- Carries a 45 mm bundle of hoses and cables back along a robot's forearm, and rolls with the wrist.
- Datum: the roll axis, level with the middle of a machined pad. Distances run back from there.
- Pad: 65 off the axis; four M8 threads, at ±9 along and ±15 across.
- It must pass over a neck flange, 79 in radius, from 44 back; a bell of 97, with one spot of 99, from 93 to 201; and a tube of 76 from 225 on.
- From 388 back, a sleeve surrounds all this, 146 in radius.
- Clamp posts at 118 back: two M6 screws, ±38 across.
- Last clamp at 423 back: two M6 screws 76 apart, on a line turned 40° from the axis.
- Take 50 N at the last clamp.
- A 6 mm steel rib is to be welded along the middle of its back.
- 1,500 a year.

One strip of 6 mm S235 does it, laser-cut and bent four times. S235 bends and welds easily, and 6 mm gives the M6 clamp screws a full thread without nuts.

From the pad the strip turns straight up, 28 mm back and so ahead of the neck flange. Then it runs level with its inner face 103 off the axis, 4 mm over the bell's highest spot. Past the bell it slopes down to 81, 5 mm over the tube, which leaves height for clamp and bundle inside the sleeve.

Its width follows the screws: 50 at the foot, 96 at the posts, 76 at the last clamp, and 40 between. Bare, that strip would bend about 6 mm under 50 N and touch the forearm. So its back stays flat and clear along the middle, for the rib. Powder coat follows the welding.

The part in CadQuery (millimetres):

```python
"""Roll bracket. X runs forward along the roll axis, so back is -x. The brief's datum is at x = -132, and the pad looks toward +Y."""

import math
import cadquery as cq

CLEARANCE = {8: 9}  # ISO 273
SPAN = 76  # between the screws of a clamp
PLATE = 6  # cable brackets
RADIUS = 6  # inside the bends
MITRE = PLATE / 2 * math.tan(math.atan2(22, 50) / 2)  # shift of the corners at the two shallow bends
INNER = [(-166, 103), (-350 + MITRE, 103), (-400 - MITRE, 87), (-160, 71)]
OUTER = [(-166, 65), (-400 + MITRE, 81), (-350 - MITRE, 109), (-160, 109)]
ROLL_BRACKET = [
    (-112, 65), OUTER[0], INNER[0], INNER[1], OUTER[1], (-600, 81),
    (-600, 87), INNER[2], OUTER[2], OUTER[3], INNER[3], (-112, 71),
]
ROLL_BRACKET_OUTLINE = [(-100, -25), (-205, -25), (-225, -48), (-275, -48), (-295, -20), (-490, -20), (-510, -38), (-610, -38), (-610, 38), (-510, 38), (-490, 20), (-295, 20), (-275, 48), (-225, 48), (-205, 25), (-100, 25)]


def at_corners(corners):
    """Picks the edges along z that stand on the corners (x, y)."""
    return lambda edge: any(math.dist((edge.Center().x, edge.Center().y), corner) < 0.01 for corner in corners)


# Bent sheet, with its inner and outer radii
sheet = (
    cq.Workplane("XY")
    .polyline(ROLL_BRACKET)
    .close()
    .extrude(48, both=True)
    .edges("|Z")
    .filter(at_corners(INNER))
    .fillet(RADIUS)
    .edges("|Z")
    .filter(at_corners(OUTER))
    .fillet(RADIUS + PLATE)
)

blank = cq.Workplane("XZ", origin=(0, 50, 0)).polyline(ROLL_BRACKET_OUTLINE).close().extrude(-70)
bracket = sheet.intersect(blank)

# Roll bracket screws
bracket = (
    bracket.copyWorkplane(cq.Workplane("XZ", origin=(-132, 65, 0)))
    .rarray(18, 30, 2, 2)
    .hole(CLEARANCE[8])
)

# Loop clamp screws, tapped through
bracket = (
    bracket.copyWorkplane(cq.Workplane("XZ", origin=(-555, 81, 0)))
    .polarArray(SPAN / 2, 40, 360, 2)
    .hole(6)
)

# Wrist post screws, tapped through
bracket = (
    bracket.copyWorkplane(cq.Workplane("XZ", origin=(-250, 103, 0)))
    .pushPoints([(0, -SPAN / 2), (0, SPAN / 2)])
    .hole(6)
)

result = bracket
```
